In a small wooden figure each leg hangs from a ball that must swivel under the pelvis. This part is the bearing between them. Heights are above the pelvis's underside.

- Pelvis: a hole 7.1 mm across and 6 deep, open at the underside. Above it a bore 4 mm across runs on to height 13 and houses the spring and the screw's head. The part stays in it for good.
- Hip ball: a flat shoulder 7 mm across bears at height 0. A spigot, 5 mm across and 3.5 long, points up from it and turns.
- A 1.7 mm screw comes down into the spigot and turns with it.
- A spring 3.1 mm across stands on this part and lifts the screw's head with 11.6 N, which draws the ball up.
- A level leg tries to tip the ball with 4 N mm.
- Needed: 200,000 a year.

The spring pushes up on the screw and down on this part, so the plug needs a floor between spring and spigot. I turn it from maple, 7 mm across and 6 long. It fills the pelvis's hole with 0.1 mm left for glue.

From below, a socket 5.2 mm across gives the spigot 0.2 mm of play. It is 4 mm deep, so the ball's shoulder seats before the 3.5 mm spigot bottoms. The floor above is 2 mm thick, and a 2 mm hole lets the screw turn freely. At the socket's edge the spring's push makes a shear of 11.6 / (π × 5.2 × 2) = 0.36 MPa, which is little for maple.

The ball bears on the ring between 5.2 and 7 mm. With friction of 0.3 it resists swivelling with 0.3 × 11.6 × 3.05 = 10.6 N mm. Tipping it would take 11.6 × 3.5 = 41 N mm, ten times what the leg asks.

CAD program (CadQuery, mm):

```python
"""Hip plug."""

import cadquery as cq

spigot_d = 5
socket_depth = 4
swivel_play = 0.2
plug_d = 7
plug_l = 6
plug_hole_d = 2

socket = cq.Workplane("XY").circle((spigot_d + swivel_play) / 2).extrude(socket_depth)

result = (
    cq.Workplane("XY")
    .circle(plug_d / 2)
    .circle(plug_hole_d / 2)
    .extrude(plug_l)
    .cut(socket)
)
```
